The outer shell of a window cleaning robot, 100,000 a year, handled daily and sprayed. In mm from the robot's centre (x across, y along, z off the glass), it closes at z 38 on a chassis with R 67 ends about y ±75 and a 2 high lip of R 65.7, takes 2.9 screws from posts ending at z 52 at (±54, 0) and (±36.5, ±114.5), passes a 3.5 rope at y ±134 and clears a central motor reaching z 85.3. It carries a window, 50 by 41, from y 65 over lamps at (±11, 90.5) and a receiver at (0, 77); a vent strip, 97 by 11, in each side; a central 33.6 bezel with a snap-in cap; a 35.6 by 12 label at y -68; a 17.6 button bezel at y -83.6, its board screwed at x ±14.5; and an M8 jack with an 11 hexagon at y -101.5.

The motor sets the height. Raising the whole shell over it would waste room, so a low dome stops at z 74.8 and a waisted spine rises to 90.8, with its underside at 88.8. I mould it in ABS with 2 mm walls, polished outside. It draws off the core along z; only the vent seats face sideways, and one slide in each flank forms them.

Window and vents lie in seats 1 mm deep with 0.15 mm of play and stand 0.2 mm proud, so most of each edge is hidden. The six screw bosses hang from the roof, 6.2 mm across at their ends, with 2.3 mm pilots and thin ribs to the wall. A rebate inside the rim takes the chassis lip. The jack's hexagon sits in a pocket 11.15 mm across, which stops it turning when its nut is tightened. The rope runs in a tube at each tip, below a scallop in the shoulder. Two arcs of 1.6 mm holes pierce each end.

The label's seat has a flat floor at z 73.8. The roof curves down to 74.1 at the label's ends, so with a floor at 74.2 the last 1.2 mm at each end would lie outside the seat, where daily wiping can lift it. At 73.8 the seat takes the whole 0.3 mm label, end to end, and still leaves 1 mm of roof beneath it.

The part in build123d (millimetres):

```python
"""Cover."""

import math
from functools import cache
from build123d import *

WHEEL_Y = 75                      # wheel axes from the fan axis
BODY_R = 67                       # half width, and radius of both ends
WALL, THIN, RIB = 2, 1.6, 1.2
DRAFT = 1
SEAM_Z = 38
LIP = 2
BAND_Z, BAND_EDGE, BAND_LEAN, LEDGE_ROOT = 45, 2.5, 0.25, 1.2
SHOULDER_R, SHOULDER_LEAN, SHOULDER_EDGE = 63.2, 6, 10
DOME_Z, DOME_R = 74.8, 230
SPINE_Z, SPINE_R, SPINE_ROOT, SPINE_EDGE = 90.8, 305, 66, 2
SPINE_FLAT, SPINE_ROLL = 30, 40           # beyond this x the spine rolls off with this radius
FLANK_X, FLANK_Z, FLANK_R, FLANK_LEAN = 36, 73, 300, 24
PANEL_Y, PANEL_X, PANEL_SPREAD, PANEL_LEAN, PANEL_CORNER = 61.3, 19.2, 15, 8, 2.5
HOLE_D, HOLE_PITCH, HOLE_Y, HOLE_ROWS = 1.6, 4.05, 72, ((47, 15), (43, 14))
ROPE_Y = 134
ROPE_HOLE = 6.5
WINDOW_FOOT, WINDOW_SHOULDER, WINDOW_TOP = (15.5, 65.3), (25, 101), 106.3
INLAY = 1
GAP = 0.15
LAMPS = [(-11, 90.5), (11, 90.5)]
RECEIVER_AT, RECEIVER_HOLE = (0, 77), 19      # behind the window
VENT_Y, VENT_SLANT, VENT_FOOT, VENT_END, VENT_TOP, VENT_LEDGE = 47, 24, 74.5, 81.3, 85.8, 1.5
BEZEL_R = 16.8
CAP_SEAT_Z = 90.1
CAP_Z = 92.5
CAP_HOLE_R = 13
CAP_CATCH_Z = 85.8
BEZEL_GATE_R = 14.7
LABEL_Y, LABEL_Z, LABEL_SIZE = -68, 73.8, (35.6, 12, 0.3)      # the roof falls to z 74.1 at the label's ends
BUTTON_Y = -83.6
BUTTON_BEZEL_R = 8.8
BUTTON_SEAT_Z = 72
JACK_Y = -101.5
JACK_D = 8
JACK_SEAT_Z = 72.6
JACK_BACK_Z = 70.4
JACK_FLANGE = (11, 2)
SLEEVE_D = 12.4
PILOT = 2.3
BOSS_D = 6.2
PIN_DRAFT = 0.6
SMALL_PILOT = 1.75
COVER_SCREWS = [(sx * x, y) for sx in (-1, 1) for x, y in ((36.5, 114.5), (54, 0), (36.5, -114.5))]
POST_Z = 52                               # where the chassis posts meet the cover's bosses
BOARD_T = 1.6
KEY_Z = 63
KEY_SCREWS = [(-14.5, BUTTON_Y), (14.5, BUTTON_Y)]


def lean(height, angle=DRAFT):
    return height * math.tan(math.radians(angle))


def post(places, d, z0, z1, mode=Mode.ADD, draft=DRAFT):
    """Round bosses or cored holes, d across at z0 and narrowing toward z1."""
    with Locations(*[Plane((x, y, z0), x_dir=(1, 0, 0), z_dir=(0, 0, z1 - z0)).location for x, y in places]):
        foot = (Align.CENTER, Align.CENTER, Align.MIN)
        if draft:
            Cone(d / 2, d / 2 - lean(abs(z1 - z0), draft), abs(z1 - z0), align=foot, mode=mode)
        else:
            Cylinder(d / 2, abs(z1 - z0), align=foot, mode=mode)


def pad(face, z0, z1, mode=Mode.ADD, draft=DRAFT):
    """Flat shapes, true to size at z0 and narrowing toward z1."""
    faces = [Pos(0, 0, z0) * (f if f.normal_at().Z * (z1 - z0) > 0 else -f) for shape in (face if isinstance(face, list) else [face]) for f in shape.faces()]
    add([Solid.extrude_taper(f, Vector(0, 0, z1 - z0), draft) if draft else Solid.extrude(f, (0, 0, z1 - z0)) for f in faces], mode=mode)


def inside_corners(part, z=None):
    """The edges at which two faces meet in a sharp inside corner: all of them, or those that lie level at height z."""
    sides = {}
    for face in part.faces():
        for edge in face.edges():
            if z is None or all(abs((edge @ t).Z - z) < 0.001 for t in (0, 0.5, 1)):
                sides.setdefault(edge, []).append((face.normal_at(edge @ 0.5), edge % 0.5))
    return ShapeList(edge for edge, ((one, way), *others) in sides.items() if others and one.cross(others[0][0]).dot(way) < -0.5)


def near(edges, places, reach):
    return [edge for edge in edges if any(math.dist(tuple(edge @ 0.5)[:2], place) < reach for place in places)]


def outline(points, corner=0, plane=Plane.XY):
    """A closed outline; a third number beside a point is that corner's own radius."""
    with BuildSketch(plane) as s:
        Polygon(*[p[:2] for p in points], align=None)
        for p in points:
            if radius := p[2] if len(p) > 2 else corner:
                fillet(s.vertices().sort_by_distance((*p[:2], 0))[0], radius)
    return s.sketch


def box(x0, x1, y0, y1, corner=0):
    return outline([(x0, y0), (x1, y0), (x1, y1), (x0, y1)], corner)


def hexagon(across):
    with BuildSketch() as s:
        RegularPolygon(across / 2, 6, major_radius=False)
    return s.sketch


def bar(a, b, width):
    """A strip from a to b."""
    side = (Vector(b) - Vector(a)).normalized().rotate(Axis.Z, 90) * width / 2
    return outline([tuple(p)[:2] for p in (Vector(a) - side, Vector(b) - side, Vector(b) + side, Vector(a) + side)])


def turned(points, mode=Mode.ADD, at=(0, 0)):
    """A section (radius, z) revolved about an upright axis."""
    revolve(Pos(*at) * outline(points, plane=Plane.XZ), Axis((*at, 0), (0, 0, 1)), mode=mode)


def to_wall(places, reach, width):
    """Ribs from these places straight out to the oval of radius reach."""
    centres = [Vector(0, max(-WHEEL_Y, min(y, WHEEL_Y))) for _, y in places]
    return [bar(at, centre + (Vector(at) - centre).normalized() * reach, width) for at, centre in zip(places, centres)]


def oval(section):
    """A half section in the xz plane, swept round the body's oval."""
    with BuildPart() as p:
        revolve(Pos(0, WHEEL_Y) * section, Axis((0, WHEEL_Y, 0), (0, 0, 1)), 180)
        extrude(Pos(0, WHEEL_Y) * section, WHEEL_Y * 2, dir=(0, -1, 0))
        add(p.part.rotate(Axis.Z, 180))
    return p.part


def oval_of(points):
    return oval(outline(points, plane=Plane.XZ))


@cache
def dome(depth):
    """The low body of the cover, depth under its skin: band, ledge, shoulder and crown."""
    foot, ledge = SEAM_Z - (1 if depth else 0), BAND_Z - depth
    crown_r, crown_z = DOME_R - depth, DOME_Z - DOME_R
    with BuildSketch(Plane.XZ) as s:
        Polygon((0, foot), (BODY_R - depth, foot), (BODY_R - BAND_LEAN - depth, ledge), (SHOULDER_R - depth, ledge),
                (SHOULDER_R - depth - lean(40, SHOULDER_LEAN), ledge + 40), (0, ledge + 40), align=None)
        with Locations((0, crown_z)):
            Circle(crown_r, mode=Mode.INTERSECT)
        for corner, radius in (((SHOULDER_R, DOME_Z), SHOULDER_EDGE - depth), ((BODY_R - depth, ledge), BAND_EDGE - depth), ((SHOULDER_R - depth, ledge), LEDGE_ROOT + depth)):
            fillet(s.vertices().sort_by_distance((*corner, 0))[0], radius)
    return oval(s.sketch)


@cache
def flank(depth):
    """The cone that hollows the spine's right flank, reaching depth under the skin."""
    radius = lambda z: FLANK_R + lean(z - FLANK_Z, FLANK_LEAN) + depth / math.cos(math.radians(FLANK_LEAN))
    with BuildPart() as p:
        turned([(0, 60), (radius(60), 60), (radius(100), 100), (0, 100)], at=(FLANK_X + FLANK_R, 0))
    return p.part


@cache
def spine(depth):
    """The arched, waisted spine with a panel sunk in each end."""
    centre, turn = SPINE_Z - SPINE_R, math.asin(SPINE_FLAT / SPINE_R)
    knee = Vector(math.sin(turn), math.cos(turn)) * (SPINE_R - depth) + Vector(0, centre)
    roll = knee - Vector(math.sin(turn), math.cos(turn)) * (SPINE_ROLL - depth)
    toe = roll + Vector(1, 1).normalized() * (SPINE_ROLL - depth)
    back = lambda v: Vector(-v.X, v.Y)
    with BuildSketch(Plane.XZ) as section:
        with BuildLine():
            crown = ThreePointArc(back(knee), (0, SPINE_Z - depth), knee)
            TangentArc(knee, toe, tangent=crown % 1)
            TangentArc(back(knee), back(toe), tangent=-(crown % 0))
            Polyline(toe, (toe.X, 50), (-toe.X, 50), back(toe))
        make_face()
    axis, rise = Axis((0, 0, centre), (1, 0, 0)), 16
    y, x = PANEL_Y - depth - lean(rise + 1, PANEL_LEAN), PANEL_X + depth * 0.8 + lean(rise, PANEL_LEAN) * 0.8
    panel = outline([(-x, y), (x, y), (x + lean(80, PANEL_SPREAD), y + 80), (-x - lean(80, PANEL_SPREAD), y + 80)], PANEL_CORNER + 2 + depth)
    with BuildPart() as p:
        revolve(section.sketch.rotate(axis, -26), axis, 52)
        split(bisect_by=Plane.XY.offset(SPINE_ROOT - depth))
        for turn in (0, 180):
            add(flank(depth).rotate(Axis.Z, turn), mode=Mode.SUBTRACT)
            pad(panel.rotate(Axis.Z, turn), DOME_Z + rise, 60, Mode.SUBTRACT, PANEL_LEAN)
        if depth in (0, WALL):
            creases = [e for e in p.edges() if e.center().Z > SPINE_ROOT - depth + 0.1 and
                       sorted(f.normal_at(e @ 0.5).Z > 0.6 for f in p.faces() if e in f.edges()) == [False, True]]
            fillet(creases, SPINE_EDGE - depth / 2)
    return p.part


@cache
def shell(depth):
    with BuildPart() as p:
        add([dome(depth), spine(depth)])
    return p.part


def window_outline(more):
    (x0, y0), (x1, y1) = WINDOW_FOOT, WINDOW_SHOULDER
    with BuildSketch() as s:
        with BuildLine():
            Polyline((-x1, y1), (-x0, y0), (x0, y0), (x1, y1))
            ThreePointArc((x1, y1), (0, WINDOW_TOP), (-x1, y1))
        make_face()
        fillet(s.vertices(), 1.5)
        if more:
            offset(amount=more)
    return s.sketch


def vent_y(z):
    """Where the vent strip's slanted end lies at height z."""
    return VENT_Y + lean(z - (VENT_FOOT + VENT_END) / 2, VENT_SLANT)


def vent_prism(more, ends=None):
    """The vent strip's outline, grown by more, drawn out across the right flank."""
    z0, z1 = VENT_FOOT - more, VENT_END + more
    y0, y1 = (vent_y(z) + (more if ends is None else ends) for z in (z0, z1))
    with BuildPart() as p:
        with BuildSketch(Plane.YZ.offset(20)) as s:
            with BuildLine():
                Polyline((-y1, z1), (-y0, z0), (y0, z0), (y1, z1))
                ThreePointArc((y1, z1), (0, VENT_TOP + more), (-y1, z1))
            make_face()
            if ends is None:
                fillet(s.vertices(), 1.2 + more)
        extrude(amount=70)
    return p.part


def air_holes():
    """Two arcs of holes at each end, evenly spaced across the body."""
    xs = [(radius, (k - (count - 1) / 2) * HOLE_PITCH) for radius, count in HOLE_ROWS for k in range(count)]
    return [(x, way * (HOLE_Y + math.sqrt(radius ** 2 - x ** 2))) for way in (1, -1) for radius, x in xs]


def rope_notch():
    """The scallop in the shoulder above the upper rope hole."""
    r = ROPE_HOLE / 2 + 0.5
    return outline([(-r, ROPE_Y - r, r - 0.1), (r, ROPE_Y - r, r - 0.1), (r, ROPE_Y + 14), (-r, ROPE_Y + 14)])


@cache
def make_cover():
    tips = [(0, ROPE_Y), (0, -ROPE_Y)]
    with BuildPart() as inside:                    # bosses, tubes and ribs
        post(COVER_SCREWS, BOSS_D, POST_Z, DOME_Z, draft=-0.5)
        pad(to_wall(COVER_SCREWS, SHOULDER_R, RIB - 0.2), POST_Z + 1, DOME_Z, draft=-0.5)
        post(tips, ROPE_HOLE + 2 * THIN + 0.2, SEAM_Z, DOME_Z, draft=-DRAFT)
        pad(to_wall(tips, BODY_R, 5), SEAM_Z + LIP + 0.5, DOME_Z, draft=-0.5)
        post(LAMPS, 7.2, 65, DOME_Z, draft=-DRAFT)
        post(KEY_SCREWS, 4.8, KEY_Z + BOARD_T, DOME_Z, draft=-DRAFT)
        post([(0, 0)], 2 * (CAP_HOLE_R + 1.3), CAP_CATCH_Z, SPINE_Z, draft=-DRAFT)
        post([(0, BUTTON_Y)], 2 * BUTTON_BEZEL_R + 4, BUTTON_SEAT_Z, DOME_Z, draft=-10)
        pad(Pos(0, JACK_Y) * hexagon(JACK_FLANGE[0] + 3.4), JACK_BACK_Z - JACK_FLANGE[1] - 0.2, DOME_Z, draft=-3)
        add(shell(WALL / 2), mode=Mode.INTERSECT)
    with BuildPart() as window_seat:
        pad(window_outline(GAP), 60, 80, draft=0)
        add(dome(INLAY), mode=Mode.SUBTRACT)
    with BuildPart() as p:
        add(shell(0))
        add(shell(WALL), mode=Mode.SUBTRACT)
        add(oval_of([(0, SEAM_Z - 1), (BODY_R - 1, SEAM_Z - 1), (BODY_R - 1.1, SEAM_Z + LIP + 0.2, 0.5), (0, SEAM_Z + LIP + 0.2)]), mode=Mode.SUBTRACT)
        add(inside.part)
        roots = inside_corners(p.part).filter_by_position(Axis.Z, POST_Z + 2, CAP_Z)
        fillet(near(roots, COVER_SCREWS, 9) + near(roots, LAMPS, 5) + near(roots, KEY_SCREWS, 3) + near(roots, [(0, 0)], CAP_HOLE_R + 2), WALL / 4)
        # Raised ring and seat for the cap
        turned([(BEZEL_R - 1, SPINE_Z - 1.5), (20.8, SPINE_Z - 1.5), (19.3, CAP_Z - 0.7, 1.5), (BEZEL_R - 1, CAP_Z - 0.7)])
        post([(0, 0)], 2 * (BEZEL_R + GAP), CAP_SEAT_Z, CAP_Z + 1, Mode.SUBTRACT, -DRAFT)
        post([(0, 0)], 2 * CAP_HOLE_R, CAP_CATCH_Z - 1, CAP_Z, Mode.SUBTRACT, -0.5)
        turned([(0, CAP_SEAT_Z - 0.6), (BEZEL_GATE_R + 0.7, CAP_SEAT_Z - 0.6), (BEZEL_GATE_R + 1.3, CAP_SEAT_Z), (0, CAP_SEAT_Z)], Mode.SUBTRACT)      # room for the vestige of the bezel's gate
        # Window seat, with ways for the lamps and the infrared receiver
        add(window_seat.part, mode=Mode.SUBTRACT)
        post(LAMPS, 4.8, 64, 80, Mode.SUBTRACT, 0.5)
        post([RECEIVER_AT], RECEIVER_HOLE, 70, 80, Mode.SUBTRACT, 0)
        # Vent seats and openings in both flanks
        for turn in (0, 180):
            add((vent_prism(GAP) & flank(INLAY)).rotate(Axis.Z, turn), mode=Mode.SUBTRACT)
            add((vent_prism(-VENT_LEDGE, GAP) & flank(WALL + 1)).rotate(Axis.Z, turn), mode=Mode.SUBTRACT)
        # Lower panel: label seat, button and jack
        pad(Pos(0, LABEL_Y) * box(-LABEL_SIZE[0] / 2 - GAP, LABEL_SIZE[0] / 2 + GAP, -LABEL_SIZE[1] / 2 - GAP, LABEL_SIZE[1] / 2 + GAP, 1), LABEL_Z, DOME_Z + 0.2, Mode.SUBTRACT, 0)
        post([(0, BUTTON_Y)], 2 * (BUTTON_BEZEL_R + 0.1), 68, 80, Mode.SUBTRACT, 0)
        post([(0, JACK_Y)], SLEEVE_D + 1.2, JACK_SEAT_Z, 80, Mode.SUBTRACT, -5)
        post([(0, JACK_Y)], JACK_D + 0.2, 68, 80, Mode.SUBTRACT, 0)
        pad(Pos(0, JACK_Y) * hexagon(JACK_FLANGE[0] + 0.15), JACK_BACK_Z, 66, Mode.SUBTRACT, -2)      # keeps the jack from turning
        post(air_holes(), HOLE_D, 64, 76, Mode.SUBTRACT, 0)
        # Rope holes
        post(tips, ROPE_HOLE, SEAM_Z - 1, BAND_Z + 1, Mode.SUBTRACT, -0.5)
        for turn in (0, 180):
            pad(rope_notch().rotate(Axis.Z, turn), DOME_Z, BAND_Z + 0.3, Mode.SUBTRACT, 0.6)
        # Pilot holes
        post(COVER_SCREWS, PILOT, POST_Z, POST_Z + 14, Mode.SUBTRACT, PIN_DRAFT)
        post(KEY_SCREWS, SMALL_PILOT, KEY_Z + BOARD_T, KEY_Z + BOARD_T + 7, Mode.SUBTRACT, PIN_DRAFT)
    return p.part


result = make_cover()
```
